Each driven wheel of an indoor service robot hangs on an arm that swings about 12° in all, and we need the pivot for it, 4,000 a year. The arm has two plastic bushes of 10 mm bore, centred 11 mm either side of its middle; the bracket's two 5 mm legs have reamed 10 mm holes and lie between 17 and 22 mm from the middle, with up to 0.7 mm more in all from bending. When the loaded robot leans on one wheel, the bushes press on the pivot with about 900 N each, in opposite directions. Floors are mopped, and a technician must be able to take the pivot out from one side.

The bores fix the diameter at 10 mm, and I turn it to 9.96 so that it slides through both legs and both bushes by hand. The opposed 900 N forces bend it most at a bush, 8.5 mm from the middle of a leg: 508 N × 8.5 mm over 97 mm³ is 44 MPa, far below what the steel bears.

Stainless 303 suits wet floors without plating, which would change the fit, and it turns freely. A head of 14 x 3 mm stops the pin on one side. On the other, a groove of 8 mm diameter and 1.1 mm width takes a standard retaining clip, so the pin comes out with one tool.

From head to groove I allow 44.7 mm over the bracket's 44, so that the clip still goes in over the widest bracket. A 1 mm chamfer leads the end through the bushes. Everything is turned in one clamping and parted off.

The model, in CadQuery:

```python
"""Pivot pin. It runs along -z from under its head."""

import cadquery as cq

ARM_W = 30
PIVOT_D = 10
BUSH_FLANGE = (18, 1)
CLEVIS_T = 5
WAVE_WASHER = (10.3, 18, 1)
CLEVIS_OUT = ARM_W / 2 + BUSH_FLANGE[1] + WAVE_WASHER[2] + CLEVIS_T
PIVOT_GRIP = 2 * CLEVIS_OUT + 0.7  # head to groove: the clip goes in over the widest clevis
CLIP_GROOVE, PIVOT_HEAD = (8, 1.1), (14, 3)  # for a DIN 6799 clip

r, (groove, width), (head, high), grip = PIVOT_D / 2 - 0.02, CLIP_GROOVE, PIVOT_HEAD, PIVOT_GRIP
pivot = (
    cq.Workplane("XZ")
    .polyline([
        (0, high),
        (head / 2, high),
        (head / 2, 0),
        (r, 0),
        (r, -grip),
        (groove / 2, -grip),
        (groove / 2, -grip - width),
        (r, -grip - width),
        (r, -grip - width - 2),
        (r - 1, -grip - width - 3),
        (0, -grip - width - 3),
    ])
    .close()
    .revolve(360, (0, 0, 0), (0, 1, 0))
)

result = pivot
```
